A cable harness about 48 mm across rises through the middle of a robot's turning joint and twists by 170° either way. It needs a fixed liner that also closes the grease room around it.

Heights are from the base's foot. The liner is fitted from below into the base's floor, whose underside is at 34 mm and whose 70 mm bore runs up to 52. Round the bore, that underside has four M5 threads on an 85 mm circle. A lip seal for a 70 mm shaft, turning with the robot at up to 195°/s, sits at 158 to 166 mm. In between, a reducer sleeve with a 72 mm bore spins round the liner at 1,200 rpm. No grease may reach the cables. We make 600 a year.

Bore and seal already fix the outside at 70 mm; it's turned to 69.96. The top stands at 172 mm, 6 mm past the seal, and the spinning sleeve clears the tube by 1 mm all round.

The inside is 62 mm. A plastic bush pressed into each mouth leaves 58 mm for the harness, so the cables never rub on a steel edge.

An O-ring groove 1.6 mm deep lies at 43 mm, the middle of the base's bore, and squeezes a 2 mm ring by a fifth. The wall is 4 mm and still 2.4 mm under the groove.

At the foot, a flange 98 mm across and 6 mm thick takes four M5 screws, which are reached from under the base.

The seal's lip slides at only 3.4 rad/s × 35 mm = 0.12 m/s. C45 is enough for that without hardening, but turning leaves a fine spiral that can carry grease past the lip. So the track from 158 to 166 mm is plunge-ground after turning, to Ra 0.2 to 0.8 µm. Hollow bar saves most of the boring.

The top is pushed up through the lip, which is 1 to 2 mm tighter than the shaft until it's stretched. A 0.5 mm chamfer would only bring the end down to 69 mm. That edge could fold or cut the lip, and grease would then reach the cables. So the top has a lead-in at 20° to the axis, from 70 down to 66 mm and 5.5 mm long, which ends just above the seal. It leaves a flat rim 1.5 mm wide for the upper bush to sit on. The upper bush has a 68 mm flange, so it's pressed in once the tube is through.

CAD program (OpenSCAD, mm):

```openscad
// Cable tube. z = 0 is the flange's underside, 28 mm above the base's foot; the tube rises along +z.

$fn = 192;

eps = 0.5;

LEAD = 0.5;  // lead-in chamfers
PLAY = 0.04;  // off a spigot's diameter
CLEAR = 5.5;  // M5
CORD_GROOVE = [2.7, 1.6];

BASE_FLOOR_Z0 = 34;
TUBE_D = 70;
TUBE_BORE = 62;
TUBE_TOP = 172;
TUBE_FLANGE = 98;
TUBE_FLANGE_T = 6;
TUBE_SCREWS_PCD = 85;
// the slim top that opens the seal's lip: its end and its length, at 20 degrees to the axis
LIP_LEAD_D = 66;
LIP_LEAD_L = 5.5;
TUBE_L = TUBE_TOP - BASE_FLOOR_Z0 + TUBE_FLANGE_T;
TUBE_RING_Z = 15;

module contour() {
    flange = TUBE_FLANGE / 2;
    spigot = (TUBE_D - PLAY) / 2;
    bore = TUBE_BORE / 2;
    polygon([
        // outside
        [flange - LEAD, 0],
        [flange, LEAD],
        [flange, TUBE_FLANGE_T - LEAD],
        [flange - LEAD, TUBE_FLANGE_T],
        [spigot, TUBE_FLANGE_T],
        [spigot, TUBE_L],
        // inside
        [bore + LEAD, TUBE_L],
        [bore, TUBE_L - LEAD],
        [bore, LEAD],
        [bore + LEAD, 0]
    ]);
}

module cord_groove() {
    translate([TUBE_D / 2 - CORD_GROOVE[1], TUBE_RING_Z - CORD_GROOVE[0] / 2])
        square([CORD_GROOVE[1] + eps, CORD_GROOVE[0]]);
}

// All outside the lead-in's cone, to be subtracted.
module lip_lead() {
    r = TUBE_D / 2;
    end = LIP_LEAD_D / 2;
    polygon([
        [end, TUBE_L + 1],
        [r, TUBE_L + 1],
        [r, TUBE_L - LIP_LEAD_L],
        [end, TUBE_L]
    ]);
}

module cable_tube_cuts() {
    for (k = [0:3])
        rotate([0, 0, 45 + 90 * k])
            translate([TUBE_SCREWS_PCD / 2, 0, -eps])
                cylinder(d = CLEAR, h = TUBE_FLANGE_T + 2 * eps);
}

difference() {
    rotate_extrude()
        difference() {
            contour();
            cord_groove();
            lip_lead();
        }
    cable_tube_cuts();
}
```
